An inductive sensor of Ø8 looks up at the sole of a moving gripper jaw and needs a target there that a fitter can set from the jaw's outer end and then lock. The jaw has a groove in its sole, 7.4 mm wide and 4.6 mm deep; on one side it is undercut to 5.2 mm from the middle, above a lip 1.9 mm high. In the opposite wall runs half an M3 thread, centred 3.7 mm from the middle and 3.2 mm above the sole, for a set screw 3 mm long. The sensor's axis lies between 9 and 4 mm from the jaw's end as the jaw moves, and the target's edge must be able to switch it anywhere in that travel. Only the jaw's acceleration loads it. At three a gripper, 1,500 are used each year.

An inductive sensor sees magnetic steel from furthest away, so the target is milled from C45 bar, cut to length, and nickel-plated last, so that its ends are kept from rust too.

- It is 5 mm long and fills the groove with 0.05 mm of play at the sides. A wing above the lip keeps it from falling out.
- A bed 3.1 mm long in its side traps the M3 set screw between two end walls of about 0.95 mm. Turning the screw in the jaw's half thread therefore moves the block.
- A half-round notch, Ø2, through the outer wall lets the key reach that screw.
- A 0.5 mm slit runs the whole length and leaves a hinge of 0.75 mm at the top. A countersunk M2 screw in the slit spreads the block against the groove's sides and locks it, also from the outer end.
- The sole stands 0.1 mm back from the jaw's, so it can't rub.

The part in build123d (millimetres):

```python
"""Sliding block. The inductive sensor's target. Its origin lies under its outer face, level with the jaw's sole."""

from build123d import *

EDGE = 0.3
TRACK_W, TRACK_H, TRACK_LIP, TRACK_WING_Y = 7.4, 4.6, 1.9, 5.2  # the sliding block's groove, undercut on one side
SPINDLE_M, SPINDLE_SPOT, LOCK_M, LOCK_SPOT, LOCK_SINK_D, BLOCK_SLIT = 3, (-TRACK_W / 2, 3.2), 2, (1.6, 2.4), 3.8, 0.5
BLOCK_L = 5
BLOCK_PLAY = 0.05
BLOCK_SOLE = 0.1
BLOCK_HINGE_Z = 3.8
SPINDLE_L = 3
KEY_WAY_D = 2
BELOW = (Align.CENTER, Align.CENTER, Align.MAX)
ABOVE = (Align.CENTER, Align.CENTER, Align.MIN)


def bore(d, depth, lead=0):
    """A hole down from each current location, with a 45 degree lead-in."""
    Cylinder(d / 2, depth, align=BELOW, mode=Mode.SUBTRACT)
    if lead:
        Cone(d / 2, d / 2 + lead, lead, align=BELOW, mode=Mode.SUBTRACT)


side, wing, lip, top = TRACK_W / 2 - BLOCK_PLAY, TRACK_WING_Y - EDGE, TRACK_LIP + BLOCK_PLAY, TRACK_H - BLOCK_PLAY
with BuildPart() as block:
    with BuildSketch(Plane.YZ):
        Polygon((-side, BLOCK_SOLE), (side, BLOCK_SOLE), (side, lip), (wing, lip), (wing, top), (-side, top), align=None)
        with Locations((LOCK_SPOT[0], 0)):
            Rectangle(BLOCK_SLIT, 2 * BLOCK_HINGE_Z, mode=Mode.SUBTRACT)
    extrude(amount=BLOCK_L, dir=(-1, 0, 0))
    with Locations((-BLOCK_L / 2, SPINDLE_SPOT[0], 0)):
        Box(SPINDLE_L + 2 * BLOCK_PLAY, SPINDLE_M + BLOCK_PLAY, TRACK_H, align=ABOVE, mode=Mode.SUBTRACT)  # the spindle's bed
    with Locations(Plane.YZ):
        with Locations(LOCK_SPOT):
            bore(LOCK_M, BLOCK_L, (LOCK_SINK_D - LOCK_M) / 2)
        with Locations(SPINDLE_SPOT):
            bore(KEY_WAY_D, BLOCK_L / 2, EDGE)

result = block.part
```
